Please cover the fittings on top of an underwater vehicle's nose. The cover floods, meets 2.5 m/s of sea water and takes deck knocks. y runs aft from the dome's base, x to port, z up from the hull's axis.

- Nose 224 diameter to y 172, then 230.
- M3 threads: y 80 at ±25° from the top; y 228 at ±36°.
- Sonar, 48 diameter, at x 12, y 62; it turns above z 158.
- Cap, 44 diameter, at x 0, y 112, underside z 164. The cover lifts off past it.
- Camera and lamp, 22 diameter, face forward at x −17, z 153 and 128, fronts at y 11. Behind them their bracket, 22 wide, reaches z 162, and their stems reach y 43.
- Leads reach z 155, port fittings z 126, within x ±40.
- A magnet key with a 12 x 35 stem pulls up from a 15 x 15 bush at x 0, y 165, top z 148.

Stay behind y 4 and under z 175. Quantity: 20 a year.

Nothing here holds pressure, so this is a skin with holes in the right places. Printing in PA12 gives the lofted shape, a camera tower and a key boss in one piece without a mould. Paint finishes it.

Walls are 3 mm over the fittings, and 2.5 at the tower's front and back. The sonar's opening is 49.5 and the cap's 45, so the hood lifts straight off with both in place. A rounded collar ends at z 161, just above where the sonar begins to turn.

A 34 wide tower rises to z 169 round camera and lamp. Its two windows are 21, which hides the rims of the 22 bodies. The sonar's opening cuts into the tower's aft port corner, so the tower's room stops 27.75 from the sonar's axis, which leaves 3 mm there. A room with a square corner would come within 23.8 of that axis, inside the opening's radius of 24.75: near z 160 the wall between them would run out to nothing, and a deck knock would chip its edge.

The key's boss is 20 across and reaches right down to the nose, with a 12.6 bore below the bush for the long stem. Four M3 screws sit in 6.4 counterbores and clamp feet about 3.5 thick. The underside follows both hull diameters with 0.05 clearance.

The model, in CadQuery:

```python
"""Hood."""

import math
import cadquery as cq

NOSE_R, HULL_R = 112, 115
HULL_Y = 172
SONAR_AT = (12, 62)
SONAR_R = 24
SONAR_SEAT_Z = 108
SONAR_COLLAR = (30, 161, 4)  # the hood rises round the sonar: radius, top, rounding
NECK_AT = (0, 112)
CAP_R = 22
TOWER_X, TOWER_W, TOWER_Y, TOWER_TOP, TOWER_CORNER = -17, 34, (8, 46), 169, 14
PILOT_Z = 153
LAMP_Z = 128
EYE_D = 22
SWITCH_Y = 165
SWITCH_SEAT_Z = 148
SWITCH_BOSS_R = 10
SWITCH_BOSS_L = 45  # the key's boss and its bore both run right down to the nose
KEY_INSERT = (15, 15)  # diameter and length
COVER_WALL, COVER_FOOT, HOOD_X = 3, 3.5, 80
HOOD = [(10, 48, 50, 160, 3.2, 72), (50, 57, 50, 162, 3, 72), (97, 69, 50, 163, 2.7, 72), (137, 78, 50, 161, 2.3, 72),
        (167, 85, 50, 145, 2.1, 70), (197, 92, 50, 130, 2, 64), (247, 99, 35, 120, 2, 52)]
Y, Z = cq.Vector(0, 1, 0), cq.Vector(0, 0, 1)


def radial(angle):
    return cq.Vector(math.sin(math.radians(angle)), 0, math.cos(math.radians(angle)))


def round_hull(r, y, angle):
    return radial(angle) * r + Y * y


def rod(at, along, r, length):
    return cq.Solid.makeCylinder(r, length, at, along)


def bore(at, along, d, depth):
    """The cutter for a hole. It starts 0.5 clear of its face."""
    return rod(at - along * 0.5, along, d / 2, depth + 0.5)


def section(y, half, z0, z1, n, mid):
    """The outline across the hull at y. n: 2 an ellipse, 3 full; mid: the widest line."""
    edges = []
    for high in (z1 - mid, z0 - mid):
        turns = [k * math.pi / 400 for k in range(401)]
        rise = [abs(math.sin(t)) ** (2 / n) if 0 < k < 400 else 0 for k, t in enumerate(turns)]
        fine = [cq.Vector(half * math.copysign(abs(math.cos(t)) ** (2 / n), math.cos(t)), y, mid + high * r) for t, r in zip(turns, rise)]
        run = [0]
        for a, b in zip(fine, fine[1:]):
            run.append(run[-1] + (b - a).Length)
        points = [fine[0]]
        for k in range(1, 12):
            s = run[-1] * k / 12
            i = sum(r <= s for r in run) - 1
            points.append(fine[i] + (fine[i + 1] - fine[i]) * ((s - run[i]) / (run[i + 1] - run[i])))
        points.append(fine[-1])
        ways = [cq.Vector(0, 0, way * high).normalized() * (run[-1] / 12) for way in (1, -1)]
        edges.append(cq.Edge.makeSpline(points, tangents=ways, parameters=list(range(13)), scale=False))
    return cq.Wire.assembleEdges(edges)


def rounded(row, depth):
    """Rows that close the front end over depth, as an upright barrel."""
    y, half, z0, z1, n, mid = row
    out = []
    for f in (0.12, 0.2, 0.3, 0.4, 0.5, 0.6, 0.7, 0.8, 0.87, 0.93, 0.97, 0.99, 1):
        tall = 1 - (1 - f) ** 4 * 0.4
        out.append((y + depth * (1 - math.sqrt(1 - f * f)), half * f, mid + (z0 - mid) * tall, mid + (z1 - mid) * tall, n, mid))
    return out


def even(rows):
    """Rows at even steps, on curves that pass through the given ones and never overshoot them."""
    steps = [math.hypot(b[0] - a[0], max(abs(v - u) for u, v in zip(a[1:4], b[1:4]))) for a, b in zip(rows, rows[1:])]
    rates = [[(v - u) / h for u, v in zip(a, b)] for a, b, h in zip(rows, rows[1:], steps)]
    slopes = [rates[0], *([2 * p * q / (p + q) if p * q > 0 else 0 for p, q in zip(a, b)] for a, b in zip(rates, rates[1:])), rates[-1]]
    out, count = [], min(max(round(sum(steps) / 12), 20), 36)
    for i in range(count):
        s, k = i * sum(steps) / (count - 1), 0
        while k < len(steps) - 1 and s > steps[k]:
            s, k = s - steps[k], k + 1
        t, h = s / steps[k], steps[k]
        out.append([(1 + 2 * t) * (1 - t) ** 2 * a + t * (1 - t) ** 2 * h * p + t * t * (3 - 2 * t) * b + t * t * (t - 1) * h * q
                    for a, b, p, q in zip(rows[k], rows[k + 1], slopes[k], slopes[k + 1])])
    return out


def skin(rows, depth, wall=0):
    """A smooth solid through the rows, or with a wall the room inside it. Its front is rounded over depth."""
    rows = [(y, half - wall, z0 + wall, z1 - wall, n, mid) for y, half, z0, z1, n, mid in rows]
    first, *rest, last = rows
    first = (first[0] + wall, *first[1:])
    last = (last[0] - wall, *last[1:])
    rows = [*rounded(first, depth - wall), *rest, last]
    return cq.Workplane(obj=cq.Solid.makeLoft([section(*r) for r in even(rows)]))


# where the cover screws meet the hull, and the way out from there
NOSE_HOOD_HOLES = [(round_hull(NOSE_R, 80, a), radial(a)) for a in (25, -25)]
HULL_HOOD_HOLES = [(round_hull(HULL_R, 228, a), radial(a)) for a in (36, -36)]
SWITCH_AT = cq.Vector(0, SWITCH_Y, SWITCH_SEAT_Z)


def tower_block(wall, y0, y1):
    return (
        cq.Workplane(origin=(TOWER_X, y0, 90))
        .box(TOWER_W - 2 * wall, y1 - y0, TOWER_TOP - wall - 90, centered=(True, False, False))
        .edges("|Y")
        .fillet(TOWER_CORNER - wall)
    )


room = skin(HOOD[:-1], 36, COVER_WALL).intersect(
    cq.Workplane().box(2 * (HOOD_X - COVER_WALL), HULL_Y + 12, 200, centered=(True, False, False))
)
for at, out in NOSE_HOOD_HOLES:
    room = room.cut(rod(at - out * 5, out, 5.5, 60))

tower = tower_block(0, *TOWER_Y).faces("<Y").edges().fillet(3)

tower_room = tower_block(COVER_WALL, TOWER_Y[0] + 2.5, TOWER_Y[1] - 2.5).cut(
    rod(cq.Vector(*SONAR_AT, 100), Z, SONAR_R + 0.75 + COVER_WALL, 80)  # a full wall stays round the sonar's opening
)

collar = (
    cq.Workplane(origin=(*SONAR_AT, SONAR_SEAT_Z))
    .circle(SONAR_COLLAR[0])
    .extrude(SONAR_COLLAR[1] - SONAR_SEAT_Z)
    .faces(">Z")
    .edges()
    .fillet(SONAR_COLLAR[2])
)

hood = (
    skin(HOOD, 36)
    .intersect(
        cq.Workplane()
        .box(2 * HOOD_X, HOOD[-1][0] - 1, 200, centered=(True, False, False))
        .edges("|Z")
        .fillet(8)
    )
    .union(tower)
    .union(collar)
    .cut(room)
    .cut(tower_room)
    .union(rod(SWITCH_AT, -Z, SWITCH_BOSS_R, SWITCH_BOSS_L))
    .cut(rod(cq.Vector(0, 0, 0), Y, NOSE_R + 0.05, HULL_Y))
    .cut(rod(cq.Vector(0, HULL_Y - 0.4, 0), Y, HULL_R + 0.05, 100))
)

# openings for the sonar, the neck and the switch
hood = (
    hood.cut(bore(cq.Vector(*SONAR_AT, 100), Z, 2 * SONAR_R + 1.5, 80))
    .cut(bore(cq.Vector(*NECK_AT, 100), Z, 2 * CAP_R + 1, 80))
    .cut(bore(SWITCH_AT + Z * 0.5, Z, 2 * SWITCH_BOSS_R + 0.5, 10))
    .cut(bore(SWITCH_AT, -Z, KEY_INSERT[0] + 0.2, KEY_INSERT[1]))
    .cut(bore(SWITCH_AT, -Z, 12.6, SWITCH_BOSS_L))
)
for z in (PILOT_Z, LAMP_Z):
    hood = hood.cut(bore(cq.Vector(TOWER_X, TOWER_Y[0], z), Y, EYE_D - 1, 3))

# clearance holes with counterbores over the tapped holes in the hull
for at, out in NOSE_HOOD_HOLES + HULL_HOOD_HOLES:
    hood = hood.cut(bore(at, out, 3.4, 6)).cut(bore(at + out * (COVER_FOOT + 0.5), out, 6.4, 50))

result = hood
```
